It carries one running wheel's axle on the end plate of a cleaning robot that works in blown sand. All depths are in mm, inward from the plate's inner face.

1. The plate is 6 thick, with a 42 bore and four 5.5 holes, square on a 56 circle. A 6 mm bracket with a 43.5 bore and the same holes lies on its inner face and is clamped with it.
2. The axle has 15 mm bearing seats, with shoulders facing outward at 9 and inward at 72.4. It turns in two 6202 bearings (35 x 11).
3. A 46 mm dust disc turns with the wheel, its near face at 96.5.
4. A bolt head stands 41 below the axle's centre.
5. Loads: 160 N from the wheel at 121; 313 N of chain pull, 15 outside the datum. The bracket carries a guide roller, which a hand may pull inward with 250 N, 252 below the axle's centre; when the robot racks, the roller is pushed outward with 930 N, 75 below it.
6. No dust may pass into the housing behind the plate (IP65).
7. 2,000 a year.

Both bearings must share one axis, so both 35.04 mm seats are bored in a single chucking from 6061 bar. The rings slide in with retaining compound, between a lip at the plate's end and a circlip that leaves 0.4 mm of end play.

The bearings' centres are 74 mm apart, and the wheel's load acts only 43 beyond the inner one. The body is 43 mm across. Bending there is a few MPa; the 37 mm circlip groove sets the body's wall and still leaves 3 mm. The spigot is thinner, 1.9 mm, where the O-ring's groove overlaps the outer bearing's seat by 0.2 mm, but there it lies within the plate's bore. The mouth takes a 15 x 35 x 7 lip seal and ends at 95, 1.5 mm from the dust disc, which overlaps it.

A 68 x 8 flange clamps the bracket with four M5 screws from outside. A hand's 250 N on the guide roller tilts the bracket about its upper edge, 34 above the axle's centre: 250 x 286 mm = 71.5 N m, or about 620 N on each lower screw, and an M5 clamps with over 3 kN. Racking loads the screws less. The spigot passes the bracket and centres in the plate's bore, where a groove holds a 38 x 2 O-ring. The four screw holes lie outside that ring and lead through the plate, so the screws are set with sealant in their threads and under their heads. The housing is anodised.

CAD program (CadQuery, mm):

```python
"""Axle housing. z = 0 is the plate's inner face and z points outward, so the brief's depths are negative here."""

import math
import cadquery as cq

PLATE_T = 6
SLIP = 0.02  # the spigot's clearance in the plate's bore, on the radius
AXLE_BEARING = (15, 35, 11, 21.4)  # 6202: bore, outside, width, inner ring
AXLE_BEARINGS_Z = (-83.4, -9)
AXLE_CLIP_Z, AXLE_CLIP_GROOVE = -85.3, (37, 1.6)  # DIN 472, 35 x 1.5, with 0.4 of end play
HOUSING_END, HOUSING_D, HOUSING_LIP, HOUSING_SPIGOT, HOUSING_FLANGE, FLANGE_T, HOUSING_PCD = -95, 43, 30, 42, 68, 8, 56
HOUSING_BORE = AXLE_BEARING[1] + 0.04
SPIGOT_GROOVE = (38.8, 1.8, 2.7)
HOUSING_HOLES = [(x * HOUSING_PCD / math.sqrt(8), y * HOUSING_PCD / math.sqrt(8)) for x in (-1, 1) for y in (-1, 1)]
GUIDE_T = 6


def turned(*points):
    """A solid of revolution about z through the points (radius, z)."""
    return cq.Workplane("XZ").polyline(points).close().revolve(360, (0, 0, 0), (0, 1, 0))


bore, lip, body, flange, spigot = HOUSING_BORE / 2, HOUSING_LIP / 2, HOUSING_D / 2, HOUSING_FLANGE / 2, HOUSING_SPIGOT / 2 - SLIP
seat, groove = AXLE_BEARINGS_Z[1] + AXLE_BEARING[2], AXLE_CLIP_GROOVE[0] / 2
housing = turned((bore + 0.5, HOUSING_END), (body - 0.5, HOUSING_END), (body, HOUSING_END + 0.5), (body, -GUIDE_T - FLANGE_T), (flange, -GUIDE_T - FLANGE_T),
                 (flange, -GUIDE_T), (spigot, -GUIDE_T), (spigot, PLATE_T - 0.5), (spigot - 0.5, PLATE_T), (lip, PLATE_T), (lip, seat), (bore, seat),
                 (bore, AXLE_CLIP_Z + AXLE_CLIP_GROOVE[1]), (groove, AXLE_CLIP_Z + AXLE_CLIP_GROOVE[1]), (groove, AXLE_CLIP_Z), (bore, AXLE_CLIP_Z),
                 (bore, HOUSING_END + 1.4))
root, start, width = SPIGOT_GROOVE
housing = housing.cut(turned((root / 2, start), (flange, start), (flange, start + width), (root / 2, start + width)))
housing = housing.copyWorkplane(cq.Workplane("XY")).pushPoints(HOUSING_HOLES).hole(5)

result = housing
```
